This piece hangs under a rover's steering sensor and carries the wheel drive. Datum: where the vertical steering axis crosses the wheel axle; y outboard, z up.

Above, at z 72, is an 80 mm round spacer with a 30 mm spigot, 2 mm long, and a 4 mm dowel at x 27, y 0. Four M6 screws on a 54 mm circle, at 45° to the axle, go up into the sensor; we must reach them from below with a straight key. Outboard, at y 38, sits the drive's flange, 112 mm across, with an 84 mm pilot 2.7 mm long and six M5 threads on a 96 mm circle, one at the top. Its 32 mm motor runs inboard along the axle to y -83.

Worst case: 535 N up and 428 N sideways at the tyre's contact, 210 mm outboard and 189 mm below the axle. Sandy hall. We need 8 a year.

The load bends the joint between a horizontal face and a vertical one, so I mill both from one block of 7075. A welded bracket would move after machining, and both pilots must stay true.

The outboard wall is 10 mm thick and 122 mm wide. Above the drive's top screw it sees about 197 N m, or 97 MPa if it worked alone. The 8 mm roof takes the M6 screws, and 4 mm side walls tie roof and outboard wall together.

The shell is open inboard, where the motor comes out, and a sloping cut from below the roof to the outboard foot removes metal that carries little. The opening also gives the key its way: the screws stand 19 mm to either side of the axle, and the motor's radius is 16. The bottom follows a 61 mm radius round the drive. An 80 mm bore behind the pilot lets the motor end through.

The part in FreeCAD (millimetres):

```python
"""Knuckle."""

import math
import FreeCAD as App
import Part
from FreeCAD import Vector

THREADS = {3: (0.5, 3.4, 5.5, 2.5), 4: (0.7, 4.5, 7, 3), 5: (0.8, 5.5, 8.5, 4), 6: (1, 6.6, 10, 5), 8: (1.25, 9, 13, 6)}
CLEAR = {m: row[1] for m, row in THREADS.items()}
LEAD_IN = 0.5


def ring(count, circle, first=0.0):
    """Points evenly spaced on a circle of that diameter."""
    return [(circle / 2 * math.cos(a), circle / 2 * math.sin(a)) for a in (math.radians(first + 360 * k / count) for k in range(count))]


DOWEL_SLIP = 4.05
SENSOR_PILOT = 30
SENSOR_SPIGOT = 2
SENSOR_FOOT_CIRCLE = 54
SENSOR_FOOT_HOLES = ring(4, SENSOR_FOOT_CIRCLE, 45)
SENSOR_FOOT_DOWELS = ring(2, SENSOR_FOOT_CIRCLE)
KNUCKLE_R, KNUCKLE_TOP, KNUCKLE_FACE, KNUCKLE_EDGE, KNUCKLE_CHIN = 61, 72, 38, -26, 26
KNUCKLE_WALL, KNUCKLE_ROOF, KNUCKLE_BACK, KNUCKLE_POCKET_R, KNUCKLE_BORE = 4, 8, 10, 10.5, 80
KNUCKLE_PILOT, KNUCKLE_HOLES = (84, 3), ring(6, 96, 30)


def outer(u, v):
    """A spot on the outer face, and the direction into the part."""
    return Vector(u, KNUCKLE_FACE, v), Vector(0, -1, 0)


def top(u, v):
    """A spot on the top face, and the direction into the part."""
    return Vector(u, v, KNUCKLE_TOP), Vector(0, 0, -1)


def holes(part, on, points, d, depth):
    for point in points:
        part = part.cut(Part.makeCylinder(d / 2, depth, *on(*point)))
    return part


def seat(part, on, d, depth):
    """A bore on the origin of a face, with its lead-in."""
    part = holes(part, on, [(0, 0)], d, depth)
    return part.cut(Part.makeCone(d / 2 + LEAD_IN, d / 2, LEAD_IN, *on(0, 0)))


def knuckle_outline(y, inset, top, radius=0):
    r = KNUCKLE_R - inset
    x, z = r - radius, top - radius
    edges = [Part.LineSegment(Vector(r, y, 0), Vector(r, y, z)).toShape()]
    if radius:
        m = radius * math.sqrt(0.5)
        edges.append(Part.Arc(Vector(r, y, z), Vector(x + m, y, z + m), Vector(x, y, top)).toShape())
    edges.append(Part.LineSegment(Vector(x, y, top), Vector(-x, y, top)).toShape())
    if radius:
        edges.append(Part.Arc(Vector(-x, y, top), Vector(-x - m, y, z + m), Vector(-r, y, z)).toShape())
    edges.append(Part.LineSegment(Vector(-r, y, z), Vector(-r, y, 0)).toShape())
    edges.append(Part.Arc(Vector(-r, y, 0), Vector(0, y, -r), Vector(r, y, 0)).toShape())
    return Part.Face(Part.Wire(edges))


KNUCKLE_OUTLINE = knuckle_outline(KNUCKLE_FACE, 0, KNUCKLE_TOP)
KNUCKLE_POCKET = knuckle_outline(KNUCKLE_FACE - KNUCKLE_BACK, KNUCKLE_WALL, KNUCKLE_TOP - KNUCKLE_ROOF, KNUCKLE_POCKET_R)
KNUCKLE_SLOPE = [(KNUCKLE_EDGE, KNUCKLE_TOP - KNUCKLE_ROOF - KNUCKLE_POCKET_R), (KNUCKLE_CHIN, -KNUCKLE_R)]

p = KNUCKLE_OUTLINE.extrude(Vector(0, KNUCKLE_EDGE - KNUCKLE_FACE, 0))
p = p.cut(KNUCKLE_POCKET.extrude(Vector(0, -KNUCKLE_R, 0)))
(y0, z0), (y1, z1) = KNUCKLE_SLOPE
x0 = -2 * KNUCKLE_R
slope = Part.makePolygon([
    Vector(x0, y0, z0),
    Vector(x0, 2 * y1 - y0, 2 * z1 - z0),
    Vector(x0, y0, 2 * z1 - z0),
    Vector(x0, y0, z0),
])
p = p.cut(Part.Face(slope).extrude(Vector(4 * KNUCKLE_R, 0, 0)))
p = holes(p, outer, [(0, 0)], KNUCKLE_BORE, KNUCKLE_BACK)
p = seat(p, outer, *KNUCKLE_PILOT)
p = holes(p, outer, KNUCKLE_HOLES, CLEAR[5], KNUCKLE_BACK)
p = seat(p, top, SENSOR_PILOT, SENSOR_SPIGOT + 0.5)
p = holes(p, top, SENSOR_FOOT_HOLES, CLEAR[6], KNUCKLE_ROOF)
p = holes(p, top, SENSOR_FOOT_DOWELS[:1], DOWEL_SLIP, KNUCKLE_ROOF)

result = p.removeSplitter()
Part.show(result)
```
